We need a seal for the screw hole in a cooking-pot lid, one on each face of the lid. The lid is 0.5 mm steel with a 4.5 mm hole, and an M4 screw passes through.

Under the lid, the seal is pressed by a washer 15 mm across with a 4.3 mm bore. Above, a wooden knob presses on it, with a flat foot 25 mm across and a threaded hole in the middle, 8 mm over the thread. The screw clamps the whole stack with about 400 N. Steam and water must not get up into the knob. The wood will shrink and swell, and the screw has to stay tight all the same.

It meets food vapour at 100 °C. Two go in each lid, so 200,000 a year.

Food-grade silicone, 40 Shore A, stands the steam and stays springy. A plain flat ring can be cut from strip on a steel-rule die, so it needs no mould.

The outside is 15 mm, the same as the washer, which therefore presses on nearly all of it. Above the lid, that leaves a band 3.5 mm wide round the knob's 8 mm hole. The ring's own hole is 4 mm, closer to the screw than the lid's 4.5 mm, so it centres on the screw and covers the gap.

I make it 1 mm thick. At 400 N the pressure is 2.4 MPa over the lower ring's 164 mm² and 3.2 MPa over the upper band's 126 mm², and I expect about 15% of squeeze on average, to 0.85 mm. The two rings together then have 0.3 mm of spring to follow the wood as it moves. A trial clamp-up should confirm the squeeze.

The part in CadQuery (millimetres):

```python
"""Gasket."""

import cadquery as cq

SCREW_D = 4
WASHER_D = 15
GASKET_T = 1  # one on each face of the lid: they keep steam and water from the knob's hole

gasket = (
    cq.Workplane("XY")
    .circle(WASHER_D / 2)
    .circle(SCREW_D / 2)
    .extrude(GASKET_T / 2, both=True)
)

result = gasket
```
